- Two of these carry the pivot of a small blade that kicks up a case's trailing flap.
- Datum: the pivot axis, horizontal and across the case's path.
- Each holds a flanged bronze bush, 14 mm outside and 12 mm long. The inner faces stand 62.2 mm either side of the blade's centre.
- They stand on a 50 mm wide steel cross member, 355 mm below the axis. It reaches from 31 mm behind the axis to 19 mm ahead of it.
- Cases pass 20 mm above the axis. Flaps hang 24 mm ahead of it.
- Load at each bush, from the air cylinder and a jammed flap: 250 N fore and aft.
- 300°/s, once a case, among paper dust.
- Quantity: 40 a year.

A flat plate standing along the direction of the load is stiff where it needs to be and thin beside the blade. The thickness is 12 mm, so the bush is held over its full length.

The upright is 29 mm wide. It reaches 14 mm ahead of the axis, 10 mm short of the hanging flap, and 15 mm above it, 5 mm under the case. At least 7 mm of steel stays round the 14 mm bore.

Over the lowest 60 mm the rear edge slopes out to a 40 mm foot, which leaves 5 mm of the cross member on each side for the weld. The stress is highest where the slope begins: 250 N × 295 mm / (12 × 29² / 6) = 44 MPa.

S235 welds to the frame without trouble. One laser cut gives the outline and a 13 mm hole. The bush is a press fit, closer than a laser holds through 12 mm plate, so the hole is then drilled and reamed to 14 H7. The flat plate serves on either side.

The model, in CadQuery:

```python
"""Kicker stand, drawn lying flat: the pivot axis is z, x points ahead and y up."""

import cadquery as cq

DECK_Z = 600
TUBE = 50
BASE_Z = 175
SILL_TOP = BASE_Z + TUBE
BLADE_FACE = 20
BLADE_Z = DECK_Z - BLADE_FACE
STAND_T = 12
BUSH_SEAT = 14


def make_kicker_stand():
    foot = SILL_TOP - BLADE_Z
    return (
        cq.Workplane("XY")
        .polyline([(-26, foot), (14, foot), (14, 15), (-15, 15), (-15, foot + 60)])
        .close()
        .extrude(STAND_T)
        .edges("|Z and >Y")
        .fillet(12)
        .faces(">Z")
        .workplane(origin=(0, 0, 0))
        .hole(BUSH_SEAT)
    )


result = make_kicker_stand()
```
